The lower end of a robot's arm grips a wrist shaft through this piece. It closes the end of a stainless tube, 52 mm outside with a 3 mm wall, and is joined to it for good. Taking the shaft's axis as datum, the tube's centre line runs 38 mm to one side at right angles to the shaft, and the tube starts 24 mm along the arm. The shaft is 22 mm thick. A cap 48 mm wide grips it from the side opposite the tube. Its four M5 screws stand 15.5 mm either side of the axis along the arm and 18 mm either side of the middle along the shaft, with 0.6 mm left between cap and piece. The arm force is 2,450 N both ways. The tube's other end is already shut, so gas from the joining heat has to escape here. It moves fast, so mass counts; 150 a year.

A clamp block and a round tube end, side by side, suit an investment casting in stainless 304. It welds to the tube, and only the clamp face, bore and holes need machining.

The clamp face lies parallel to the tube, 0.3 mm from the shaft's axis. The four M5 screws enter from the free side, where a key has room. The arm's force runs along the split. The half bore takes nearly all of it, since the cap touches only the shaft and its screws, and the screws keep the shaft seated. The block is 48 mm wide, like the cap.

A spigot of 45.4 mm diameter and 8 mm length fits the tube's 46 mm bore and backs the weld. Behind it a pocket runs 20 mm deep from the spigot's end, and the outer end is cut off at 45°. Both save mass at the fast end of the arm.

A 3 mm hole leads through the sloped end into the pocket. It lets the weld's gas out and is plugged afterwards.

The model, in build123d:

```python
"""Wrist lug B. The shaft's axis is z, and the tube lies off to +y"""

import math
from build123d import *

LEAD = 0.5  # the blend between block and round part ends this far short of the tube
SPIGOT_L = 8
SPIGOT_WALL = 3
SPIGOT_PLAY = 0.3
VENT_D = 3
LOWER_D = 52
LOWER_OFFSET = 38
LOWER_WALL_B = 3  # the tube's wall
SHAFT_D = 22
LUG_W = 48
LUG_HALF = 20
LUG_BLEND = 4
CLAMP_GAP = 0.6
WRIST_MITRE = 45
WRIST_KNEE = 31
WRIST_VENT_AT = 35  # along the slanted end, from its knee
CAP_SCREW = (15.5, 18)
TAP_DRILL = {4: 3.3, 5: 4.2, 6: 5, 8: 6.8, 12: 10.2}
LUG_THREAD = (5, 8, 10)


def tan(angle):
    return math.tan(math.radians(angle))


LUG_END_X = LUG_HALF + LUG_BLEND
CAP_HOLES = [(i * CAP_SCREW[0], k * CAP_SCREW[1]) for i in (-1, 1) for k in (-1, 1)]


def outline(corners, plane=Plane.XY):
    """A polygon through corners (x, y) or (x, y, radius)."""
    points = [c[:2] for c in corners]
    turning = sum(a[0] * b[1] - b[0] * a[1] for a, b in zip(points, points[1:] + points[:1]))
    with BuildSketch(plane) as sketch:
        Polygon(*(points if turning > 0 else points[::-1]), align=None)
        for x, y, radius in (c for c in corners if len(c) == 3):
            fillet(sketch.vertices().sort_by_distance((x, y, 0))[0], radius)
    return sketch.sketch


def section(points):
    """The half section (radius, z) of a round piece."""
    return outline(points, Plane.XZ)


def tapped(size, thread, drill):
    """A blind tapped hole, down from z = 0."""
    r, core = size / 2, TAP_DRILL[size] / 2
    with BuildPart() as hole:
        revolve(section([(0, 0), (r, 0), (r, -thread), (core, -thread), (core, -drill), (0, -drill - core / tan(59))]), Axis.Z)
    return hole.part


def spigot(radius, floor):
    """The half section of a hollow weld spigot that stands on z = 0 and is solid up to floor."""
    inside = radius - SPIGOT_WALL
    return [(radius, 0, 0.5), (radius, SPIGOT_L - 1), (radius - 1, SPIGOT_L), (inside, SPIGOT_L), (inside, floor, 2), (0, floor)]


def lower_spigot_r(wall):
    return LOWER_D / 2 - wall - SPIGOT_PLAY


def tube_end(wall):
    """The round part of a lug, which blends into its block and ends in the tube's spigot, along +x."""
    r, block = LOWER_D / 2, -LUG_BLEND
    on_axis = Location((LUG_END_X, LOWER_OFFSET, 0), (0, 90, 0))
    axis = Axis((0, LOWER_OFFSET, 0), (1, 0, 0))
    with BuildPart() as blend:
        with BuildSketch(Plane.XZ) as cove:
            with Locations((0, block)):
                Rectangle(r + LUG_BLEND, LUG_BLEND - LEAD, align=Align.MIN)
            with Locations((r + LUG_BLEND, 0)):
                Circle(LUG_BLEND, mode=Mode.SUBTRACT)
        revolve(on_axis * cove.sketch, axis)
        Box(4 * LUG_END_X, 2 * LOWER_OFFSET, LUG_W, mode=Mode.INTERSECT)
    with BuildPart() as end:
        revolve(on_axis * section([(0, -LUG_END_X - LUG_HALF), (r, -LUG_END_X - LUG_HALF), (r, 0), *spigot(lower_spigot_r(wall), 3)]), axis)
    return end.part, blend.part


def lug_hollow(wall, floor):
    """The lightening pocket behind a lug's spigot"""
    r = lower_spigot_r(wall) - SPIGOT_WALL
    with BuildPart() as hollow:
        revolve(Location((LUG_END_X, LOWER_OFFSET, 0), (0, 90, 0)) * section([(0, floor), (r, floor, 2), (r, SPIGOT_L), (0, SPIGOT_L)]), Axis((0, LOWER_OFFSET, 0), (1, 0, 0)))
    return hollow.part


def wrist_lug_casting(wall, stock=0):
    """The tube's end piece at the wrist, drawn with its spigot along +x and its clamp face looking along -y."""
    split, top, knee = CLAMP_GAP / 2 - stock, LOWER_OFFSET + LOWER_D, WRIST_KNEE
    with BuildPart() as lug:
        extrude(outline([(-LUG_HALF, split), (LUG_HALF, split), (LUG_HALF, LOWER_OFFSET), (-LUG_HALF, LOWER_OFFSET)]), LUG_W / 2, both=True)
        add(tube_end(wall))
        slope = [(-LUG_HALF, knee), ((top - knee) * tan(WRIST_MITRE) - LUG_HALF, top)]
        extrude(outline([*slope, (-top, top), (-top, knee)]), LOWER_D, both=True, mode=Mode.SUBTRACT)
        add(lug_hollow(wall, -12), mode=Mode.SUBTRACT)
        Cylinder(SHAFT_D / 2 - stock, LOWER_D, mode=Mode.SUBTRACT)
    return lug.part


WRIST_VENT = Location((-LUG_HALF, WRIST_KNEE, 0), (0, 0, 90 - WRIST_MITRE)) * Location((WRIST_VENT_AT, 0, 0), (90, 0, 0))  # z points into the lug
WRIST_VENT_L = 14
wall = LOWER_WALL_B

with BuildPart() as lug:
    add(wrist_lug_casting(wall))
    with Locations(*[Location((x, CLAMP_GAP / 2, z), (90, 0, 0)) for x, z in CAP_HOLES]):
        add(tapped(*LUG_THREAD), mode=Mode.SUBTRACT)
    with Locations(WRIST_VENT):
        Cylinder(VENT_D / 2, 2 * WRIST_VENT_L, mode=Mode.SUBTRACT)  # lets the welds' gas out, and is then plugged

result = lug.part
```
